The survey vehicle's tail boom carries a magnetometer well away from the motors. Its spine is a laminate tube, 70 mm outside and 60 mm inside. Please design the fitting that joins this tube to the frame, on one axis.

The frame offers a flat titanium disc, 130 mm across, with eight M8 threads on a 108 mm circle, the first 22.5° from level, and a 30 mm hole for the sensor's lead. Above and below, two 12 mm titanium plates are to be welded to the fitting, 25 to 119 mm aft of the disc. Foam halves 190 mm across close round it all.

The boom weighs about 20 kg and reaches 1.35 m aft. With the jolt of a lift and a man's push at the tip, reckon with 660 N m at the disc. It must be non-magnetic and live in sea water. Two a year.

Grade 2 titanium is non-magnetic, stands sea water and welds to the eye and lug plates. The fitting is round about one axis, so it is turned from bar and then drilled.

A flange 130 mm across and 12 mm thick matches the disc. Its eight 9 mm holes lie on the 108 mm circle; the worst screw takes 2 × 660 / (8 × 0.054) = 3.1 kN. A 30 mm bore continues the way for the lead.

The sleeve is 82 mm outside, which leaves 6.5 mm beside the 13 mm screw heads. It runs to 122 mm from the disc, so both welded plates lie wholly on it. At the flange 660 N m bends it to about 27 MPa.

The laminate tube is glued into a socket 70.3 mm across and 110 mm deep. The 0.15 mm gap is for adhesive, and the mouth has a 1 mm lead-in. Glue spares the laminate cross holes at its most loaded place.

CAD program (build123d, mm):

```python
"""Boom root. z runs aft from the flange's face"""

import math
from build123d import *

CORE_D = 70
ROOT_FLANGE_R = 65
ROOT_FLANGE_T = 12
ROOT_SOCKET_R = 41
ROOT_LENGTH = 122
ROOT_SCREW_R = 54
FROM_TOP = (Align.CENTER, Align.CENTER, Align.MAX)
UP = (0, 0, 1)
CLEAR = {3: 3.4, 4: 4.5, 5: 5.5, 6: 6.6, 8: 9, 10: 11}


def polar(r, angle):
    return r * math.cos(math.radians(angle)), r * math.sin(math.radians(angle))


def aim(point, way=UP):
    """A place whose z points along way."""
    return Location(Plane(origin=tuple(point), z_dir=tuple(way)))


def circle_of(r, z, count, start=0, way=UP):
    return [aim((*polar(r, start + 360 * k / count), z), way) for k in range(count)]


def holes(places, d, depth, lead=0):
    """Holes that go down from each place; lead starts them above it, on a slanted or round face."""
    with Locations(*[p * Pos(0, 0, lead) for p in places]):
        Cylinder(d / 2, depth + lead, align=FROM_TOP, mode=Mode.SUBTRACT)


def corners(points):
    """An outline's points; a third number breaks that corner by so much."""
    out = []
    for k, (u, v, *edge) in enumerate(points):
        for near in (points[k - 1], points[(k + 1) % len(points)]) if edge else ():
            part = edge[0] / math.hypot(near[0] - u, near[1] - v)
            out.append((u + (near[0] - u) * part, v + (near[1] - v) * part))
        out += [] if edge else [(u, v)]
    area = sum(a[0] * b[1] - a[1] * b[0] for a, b in zip(out, out[1:] + out[:1]))
    return out if area > 0 else out[::-1]


def outline(points, radius=0, grow=0):
    with BuildSketch(mode=Mode.PRIVATE) as sketch:
        Polygon(*corners(points), align=None)
        if grow:
            offset(amount=grow, kind=Kind.INTERSECTION)
        if radius:
            fillet(sketch.vertices(), radius)
    return sketch.sketch


def profile(*points):
    """The half section (r, z) of a turned piece."""
    return Plane.XZ * outline(points)


bore = CORE_D / 2 + 0.15
with BuildPart() as root:
    revolve(profile((15, 0), (ROOT_FLANGE_R, 0, 0.5), (ROOT_FLANGE_R, ROOT_FLANGE_T, 0.5), (ROOT_SOCKET_R, ROOT_FLANGE_T), (ROOT_SOCKET_R, ROOT_LENGTH, 0.5), (bore, ROOT_LENGTH, 1), (bore, ROOT_FLANGE_T), (15, ROOT_FLANGE_T)), Axis.Z)
    holes(circle_of(ROOT_SCREW_R, ROOT_FLANGE_T, 8, 22.5), CLEAR[8], ROOT_FLANGE_T)

result = root.part
```
